A quarter turn by hand must press a small steel nozzle up against a glass cell, and release it again. You design the turning piece under the nozzle.

Datum: the jet's vertical axis; distances run forward from it. The piece turns in a level bore of 8.1 mm, open at the front, from 24 to 6.9 mm. The nozzle's flat underside rests on it, 4 mm above its axis when locked, and must be able to fall 0.7 mm when released. The nozzle's grip ends at 39 mm.

- Lever: a 4 x 28 mm grooved pin, upright when locked.
- Stop: a 3 x 12 mm grooved pin, level when locked, in a slot at 19.5 mm that lets the lever fall a quarter turn to the left.
- A sprung ball, 7 to 14 N, presses from the right at 15.5 mm, 1 mm below the axis, and should hold the locked position.

Allow 25 N down from the nozzle, which carries up to 200 V. Saline, bleach and ethanol may drip on it. 200 a year.

The nozzle is live and the lever is a bare metal pin in the user's fingers, so the piece between them must insulate. PEEK does that while dry, bears the cleaners and slides on steel. Ground 8 mm rod fits the 8.1 mm bore as bought, so the cam is sawn to 42.5 mm and only milled and drilled.

The cam alone does not make the lever safe to touch. The nozzle's bare grip ends 3 mm behind it, where a finger can reach it and a film of saline can bridge the gap. A switch on the hood over the nozzle must therefore cut the 200 V before a hand gets in.

Its round side lifts the nozzle to 4 mm above the axis. There the load passes through the axis and does not turn the cam. One flat, 0.9 mm deep, runs the whole length. Turned upward, it lets the nozzle fall its 0.7 mm with 0.2 mm to spare. When locked, the same flat faces right and gives the sprung ball its seat.

The rear end stops 0.6 mm short of the bore's floor. The lever's hole is 44 mm forward: the upright pin then stands 3 mm in front of the nozzle's grip and bars it until released.

The model, in CadQuery:

```python
"""Nozzle cam. Along y. Its round side holds the nozzle up on the cuvette, at dead centre; its flat lets the nozzle drop."""

import cadquery as cq

CAM_D = 8
CAM_FLAT = 0.9
CAM_END = -7.5
STOP_Y = -19.5
LEVER_Y = -44

cam = cq.Workplane("XZ", origin=(0, CAM_END, 0)).circle(CAM_D / 2).extrude(CAM_END + 6 - LEVER_Y)

flat = (
    cq.Workplane("XY", origin=(CAM_D / 2 - CAM_FLAT, LEVER_Y - 10, 0))
    .box(CAM_D, 10 - LEVER_Y, 2 * CAM_D, centered=(False, False, True))
)
lever_hole = cq.Workplane("XY", origin=(0, LEVER_Y, 0)).circle(4 / 2).extrude(CAM_D, both=True)
stop_hole = cq.Workplane("YZ", origin=(0, STOP_Y, 0)).circle(3 / 2).extrude(CAM_D, both=True)

result = cam.cut(flat).cut(lever_hole).cut(stop_hole)
```
